This plate closes one end of a snake-robot module and bolts to the next module, whose face is 52 mm square with four M3 screws at ±15 mm in x and y from the centre. On its inner side it carries two upright plates, each 3 mm thick and 52 mm high: a servo plate at x 4.5 to 7.5 and a pivot plate at x -22.5 to -19.5. Each has two locating tabs, 6 mm wide and 2.8 mm long, centred at y ±16.5, which must not reach the joining face. Servo leads with plugs 8 × 3.5 mm in section pass through to the neighbours, the joint puts up to 0.4 N m into the servo plate, and 100 are needed a year for dry indoor use.

The outline and screw pattern are given, so the work is in fitting a cable opening between the holes and the two upright plates. I laser-cut the plate from 3 mm acrylic: it is flat, it cements well to acrylic uprights, and its thickness hides the 2.8 mm tabs.

The window is a cross, 40 mm wide and 43 mm high, which leaves a rim of 6 mm at the sides and 4.5 mm at top and bottom. A 3 mm bar crosses it at x 4.5 to 7.5, so that the servo plate has material behind it in mid-window too. The openings beside the bar are 24.5 and 12.5 mm wide, and a plug passes either.

The pivot plate's tabs enter closed slots, 6.2 × 3.2 mm, with 2.8 mm left to the nearest screw holes. The servo plate's tabs lie in notches open to the window and bear on their floors at x = 7.5. The screw holes are 3.2 mm.

The part in CadQuery (millimetres):

```python
"""Body end plate. A bar divides its window, and the servo plate is cemented along it, with its tabs in two notches of the window."""

import cadquery as cq

SIDE = 52
SHEET = 3
WINDOW_W, WINDOW_H, WINDOW_ARM = 40, 43, 21  # cross-shaped cable window
JOIN_PITCH = 30  # Y1 module interface: four M3 holes on a square
M3_HOLE = 3.2
TAB_W, TAB_PITCH, TAB_PLAY = 6, 33, 0.2  # two tabs locate each plate that stands in mid-face
PIVOT_GAP = 0.5
HEAD_PIVOT_X = -SIDE / 2  # each X is the plate's face at the lower x
BODY_PIVOT_X = HEAD_PIVOT_X + SHEET + PIVOT_GAP
SERVO_PLATE_X = 4.5  # leaves the servo's floor 0.5 clear of the body pivot plate
P = 2.54


def grid(columns, rows=1, across=P, up=P):
    """Centred places for holes or tabs, column by column."""
    return [((i - (columns - 1) / 2) * across, (j - (rows - 1) / 2) * up) for i in range(columns) for j in range(rows)]


JOIN_HOLES = grid(2, 2, JOIN_PITCH, JOIN_PITCH)
TABS = grid(1, 2, up=TAB_PITCH)  # from the middle of an end plate's edge


def tab_slots(x):
    """An end plate's slots for the plate that stands at x."""
    return (
        cq.Workplane("XY")
        .pushPoints([(x + SHEET / 2, y) for _, y in TABS])
        .rect(SHEET + TAB_PLAY, TAB_W + TAB_PLAY)
        .extrude(SHEET)
    )


window_part = WINDOW_ARM / 2 + SERVO_PLATE_X

plate = (
    cq.Workplane("XY")
    .rect(SIDE, SIDE)
    .extrude(SHEET)
    .pushPoints([(0, 0)])
    .rect(WINDOW_W, WINDOW_ARM)
    .cutBlind(SHEET)
    .pushPoints([(SERVO_PLATE_X - window_part / 2, 0)])
    .rect(window_part, WINDOW_H)
    .cutBlind(SHEET)
    .pushPoints([(SERVO_PLATE_X + SHEET / 2, 0)])
    .rect(SHEET, WINDOW_ARM)
    .extrude(SHEET)
    .cut(tab_slots(BODY_PIVOT_X))
    .cut(tab_slots(SERVO_PLATE_X - TAB_PLAY / 2))  # the tabs lie against the floors of the notches
    .pushPoints(JOIN_HOLES)
    .circle(M3_HOLE / 2)
    .cutBlind(SHEET)
)

result = plate
```
